- Sits on a small motor's shaft and turns a crown gear at right angles, 3.25 times slower.
- Shaft: 2 mm, ending 9.5 mm from the motor's face, with a straight knurl on the last 4.5 mm.
- Crown gear: nylon, 26 teeth, module 0.5. Its teeth lie 6.35 to 7.45 mm from the motor's face; their tips are 1.65 mm and their roots 2.8 mm from the shaft's axis.
- On the opposite side another gear passes 3.1 mm from the axis. Ahead, a hub begins 10.9 mm from the motor's face.
- 10,400 rpm free, 3 mN m stalled; greased.
- Must go on by hand pressure or with pliers.
- Yearly need: 6,000.

The ratio of 3.25 against 26 teeth gives 8 teeth. At that size the piece is moulded in acetal, which runs well against nylon. It has no flange, so it draws straight out of one mould half.

The teeth are shifted outward by 0.3 module to thicken their roots, and their tips are trimmed to 0.9 module. That gives a tip radius of 2.6, which clears the crown gear's roots by 0.2. The root radius of 1.53 clears its tips by 0.12.

Only 1.1 mm of length meshes, but the pinion is 4.5 long so that it grips the whole knurl. The bore is 1.94 on a 2 mm shaft, and a 0.3 lead-in starts it straight. About 0.55 of wall remains under the teeth. At stall a tooth carries 3 / 2 = 1.5 N.

CAD program (build123d, mm):

```python
"""Pinion. The shaft's axis is z; z = 0 is the end with the lead-in, which faces the motor and lies 5 mm from its face."""

import math
from build123d import *

LEFT, RIGHT = -1, 1
SIDES = (LEFT, RIGHT)
UP = (Align.CENTER, Align.CENTER, Align.MIN)
PINION_PRESS = 0.06  # on a knurl
MODULE = 0.5
PRESSURE_ANGLE = 20
BACKLASH = 0.06  # taken off each tooth
PINION_T = 8
SHIFT_FAST = 0.3
PINION_L = 4.5
MOTOR_SHAFT_D = 2


def polar(r, degrees):
    return r * math.cos(math.radians(degrees)), r * math.sin(math.radians(degrees))


def gear_outline(teeth, shift=0.0, first=0.0, addendum=1.0):
    """Involute teeth, the first of them at the given angle."""
    angle = math.radians(PRESSURE_ANGLE)
    base = MODULE * teeth / 2 * math.cos(angle)
    root, tip = MODULE * (teeth / 2 - 1.25 + shift), MODULE * (teeth / 2 + addendum + shift)
    start = max(base, root)

    def half(r):
        local = math.acos(min(base / r, 1))
        thickness = MODULE * (math.pi / 2 + 2 * shift * math.tan(angle)) - BACKLASH
        return math.degrees(thickness / (MODULE * teeth) + math.tan(angle) - angle - math.tan(local) + local)

    with BuildSketch(mode=Mode.PRIVATE) as outline:
        with BuildLine():
            for k in range(teeth):
                at = first + k * 360 / teeth
                for s in SIDES:
                    ThreePointArc(*(polar(r, at + s * half(r)) for r in (start, (start + tip) / 2, tip)))
                    if root < start:
                        Line(polar(root, at + s * half(start)), polar(start, at + s * half(start)))
                Line(polar(tip, at - half(tip)), polar(tip, at + half(tip)))
                Line(polar(root, at + half(start)), polar(root, at + 360 / teeth - half(start)))
        make_face()
    return outline.sketch


with BuildPart() as pinion:
    with BuildSketch():
        add(gear_outline(PINION_T, SHIFT_FAST, addendum=0.9))
        Circle((MOTOR_SHAFT_D - PINION_PRESS) / 2, mode=Mode.SUBTRACT)
    extrude(amount=PINION_L)
    Cone(MOTOR_SHAFT_D / 2 + 0.15, (MOTOR_SHAFT_D - PINION_PRESS) / 2, 0.3, align=UP, mode=Mode.SUBTRACT)

result = pinion.part
```
